- Two servos lie side by side at the base of a robot's neck and tip it together. Their undersides are screwed down; this part ties their tops, so that their axes stay in line.
- Datum: the common tipping axis, and the robot's middle.
- Servo tops: 20 mm above the axis. Each has two M3 threads, 7 mm deep, 40 mm ahead of the axis; across, they lie at 34 and 58 mm either side of the middle.
- The neck tips 30 degrees forward between the servos. At 22 mm above the axis its front edge then comes 30 mm ahead; at 47 mm ahead its underside is 27.7 mm above the axis.
- Torque: 10 N m at peak, shared by both servos.
- One a year, indoors.

Everything this part joins lies in one plane and one row, so it can be a flat strip: 2 mm 5052 sheet, cut by laser and deburred. The sheet is stiff in its own plane, which is the direction in which the two servos would spread or twist apart.

It is 140 mm long, which leaves 12 mm beyond the outer holes. The four 3.4 mm holes lie at 34 and 58 mm either side of the middle.

The tipping neck sets the width. At 14 mm the strip's rear edge is 33 mm ahead of the axis, 3 mm clear of the neck at full tilt. Its top is at 22 mm, so 5.7 mm is left under the neck at the front edge. A bent or ribbed section would use up that room for stiffness that the job doesn't ask for.

The model, in CadQuery:

```python
"""Neck strap. Its origin is the middle of its underside, 40 mm ahead of the tipping axis and 20 mm above it; x runs across the robot, z up."""

import cadquery as cq

BOTH = (-1, 1)
CLEAR = {2: 2.2, 2.5: 2.9, 3: 3.4, 4: 4.5, 5: 5.5, 6: 6.6, 8: 9}
SHEET = 2
NECK_SERVO = dict(w=40, back=13, length=61, h=41, horn=26, face=24, pcd=18, screw=3, rows=(-5, 10, 40), across=12)

NECK_GAP = NECK_SERVO["w"] / 2 + SHEET
NECK_SERVO_X = NECK_GAP + NECK_SERVO["face"]

strap = (
    cq.Workplane("XY")
    .box(2 * NECK_SERVO_X + 48, 14, SHEET, centered=(True, True, False))
    .edges("|Z")
    .fillet(2)
    .faces(">Z")
    .workplane(origin=(0, 0, SHEET))
    .pushPoints([(s * NECK_SERVO_X + t * NECK_SERVO["across"], 0) for s in BOTH for t in BOTH])
    .hole(CLEAR[3])
)

result = strap
```
